In a syringe pump, a half nut grips one side of a lead screw, and its flanks push the screw away. This part backs the screw close beside the nut. Distances in mm from the carriage's rear face.
- Lead screw: stainless, 7.94 diameter, 29 degree thread with flat crests, turning at up to about 76 rpm and oiled. It must slide through freely when the nut is released.
- Carriage: aluminium, with an 11 mm hole on the screw's axis; the part stays fixed in it.
- The half nut's cross bore begins 5.1 inside the face.
- Behind the carriage, at the end of its travel, a bearing block touches the face. It has a 14 mm hole on the same axis, with the bearing 4.2 deep.
- Side load: 404 N on the nut x tan 14.5° = 104 N.
- Two in each pump, 1000 a year.

If the screw can bend away from the nut, the thread loses its grip. The bore is therefore 8.1 mm, which lets the screw move only 0.08 mm sideways yet slide through by hand.

Thread crests rub here under load, so the guide is phosphor bronze, which runs well on oiled stainless steel. It is a small round part with a close bore, turned from bar with bore and seat in one chucking.

Length is what spreads the load, and both ends use the room there is. The seat goes 4.8 mm into the carriage and stops 0.3 mm short of the nut's bore. The collar stands out 3.5 mm and enters the bearing block's hole at the end of travel, 0.7 mm clear of the bearing. Over the 7.7 mm of straight bore, 104 N gives 104 / (7.94 x 7.7) = 1.7 MPa on average, and more on the crests alone.

The seat is 11.05 mm for a press fit, with a tapered lead. The 12.5 mm collar stops it at depth. Both mouths are chamfered by 0.3 mm so that the thread does not catch.

The model, in build123d:

```python
"""Screw guide."""

from build123d import *

SCREW_HOLE = 11
TIGHT = 0.05
GUIDE_BORE, GUIDE_IN, GUIDE_D, GUIDE_OUT, LEAD_IN = 8.1, 4.8, 12.5, 3.5, 0.3  # backs the screw against the half nut's flanks


def turned(*profile):
    """A round piece about z, from (diameter, z) corners."""
    with BuildPart() as piece:
        with BuildSketch(Plane.XZ):
            Polygon(*[(d / 2, z) for d, z in profile], align=None)
        revolve(axis=Axis.Z)
    return piece.part


seat, mouth = SCREW_HOLE + TIGHT, GUIDE_BORE + 2 * LEAD_IN

result = turned((mouth, -GUIDE_IN), (seat - 0.6, -GUIDE_IN), (seat, 0.6 - GUIDE_IN), (seat, 0), (GUIDE_D, 0), (GUIDE_D, GUIDE_OUT),
              (mouth, GUIDE_OUT), (GUIDE_BORE, GUIDE_OUT - LEAD_IN), (GUIDE_BORE, LEAD_IN - GUIDE_IN))
```
